- One sheet of a 54 mm stator stack for an eight-pole motor; 2.16 million a year.
- Housing: aluminium bore 80 mm, up to 100 °C. The stack must stay tight in it.
- Rotor: 50.6 mm across, to run with a 0.5 mm gap. Each pole sends 0.62 mWb through the full stack, at 200 Hz.
- Twelve coils, one round each tooth: 47 turns of 0.6 mm wire, about 26 mm² per coil side, plus 0.25 mm film on the slot walls. A 1.4 mm winding needle enters each slot from the bore.
- End insulators: three pegs, up to 1.9 mm thick, at radius 37.8, 120° apart and each behind a tooth.
- The sheets must be joined into one stack before winding.

At 200 Hz the iron must be thin and insulated, so the sheet is 0.5 mm M400-50A from a progressive die. The bore is shaved after the slots, which keeps the gap true.

Outside it measures 80.1 mm. At 100 °C the aluminium gains about 0.07 mm on the steel, so some of the 0.1 mm interference remains.

A tooth collects 0.54 mWb. At 6.5 mm wide it runs at 1.5 T. Slot floors at 36 mm leave a 4 mm yoke, 3.6 mm at the corners, which reaches about 1.6 T.

The tooth tips leave a 2 mm mouth, enough for the needle. Slot corners have 0.75 mm radius so that the film can follow them. Six half-round grooves in the rim take weld beads below the outer diameter. Like the peg holes, they lie behind teeth, where the yoke is deepest.

The part in CadQuery (millimetres):

```python
"""Stator lamination."""

from math import cos, radians, sin, tan
import cadquery as cq

TEETH = 12
SHEET = 0.5
STATOR_D, STATOR_BORE, SHRINK_FIT = 80, 51.6, 0.1      # still tight with the housing at 100 C
TOOTH_W, TIP_ROOT, TIP_SLOPE, SLOT_MOUTH, SLOT_FLOOR, SLOT_R = 6.5, 27.3, 25, 2, 36, 0.75
PEG_R, PEG_HOLE, PEGS, WELD_GROOVE, WELDS = 37.8, 2, 3, 2, 6


def slope(angle):
    return tan(radians(angle))


def turn(point, angle):
    c, s = cos(radians(angle)), sin(radians(angle))
    return point[0] * c - point[1] * s, point[0] * s + point[1] * c


PITCH = 360 / TEETH


def slot_side():
    """One side of the slot that lies along x: the corners at its floor, at the tooth tip's root and at its mouth."""
    half, lean = TOOTH_W / 2, radians(PITCH / 2)
    floor, root = turn(((SLOT_FLOOR - half * sin(lean)) / cos(lean), half), -PITCH / 2), turn((TIP_ROOT, half), -PITCH / 2)
    mouth = (root[0] + (root[1] + SLOT_MOUTH / 2) * slope(TIP_SLOPE - PITCH / 2), -SLOT_MOUTH / 2)
    return floor, root, mouth


def slot_corners():
    floor, root, mouth = slot_side()
    side = [(STATOR_BORE / 2 - 1, mouth[1]), mouth, root, floor]
    return side + [(x, -y) for x, y in reversed(side)]


slot = (
    cq.Workplane("XY")
    .polyline(slot_corners())
    .close()
    .extrude(SHEET)
    .edges("|Z")
    .edges(">>X or >>X[-2]")    # floor and tooth tip's root
    .fillet(SLOT_R)
    .edges("|Z")
    .edges(">>X[1]")            # mouth
    .fillet(0.3)
)

lamination = (
    cq.Workplane("XY")
    .circle((STATOR_D + SHRINK_FIT) / 2)
    .circle(STATOR_BORE / 2)
    .extrude(SHEET)
)
for k in range(TEETH):
    lamination = lamination.cut(slot.rotate((0, 0, 0), (0, 0, 1), PITCH * (k + 0.5)))

lamination = (
    lamination
    .faces(">Z")
    .workplane(origin=(0, 0, SHEET))
    .polarArray(PEG_R, 90, 360, PEGS)
    .hole(PEG_HOLE)
    .faces(">Z")
    .workplane(origin=(0, 0, SHEET))
    .polarArray(STATOR_D / 2, 0, 360, WELDS)
    .hole(WELD_GROOVE)
)

result = lamination
```
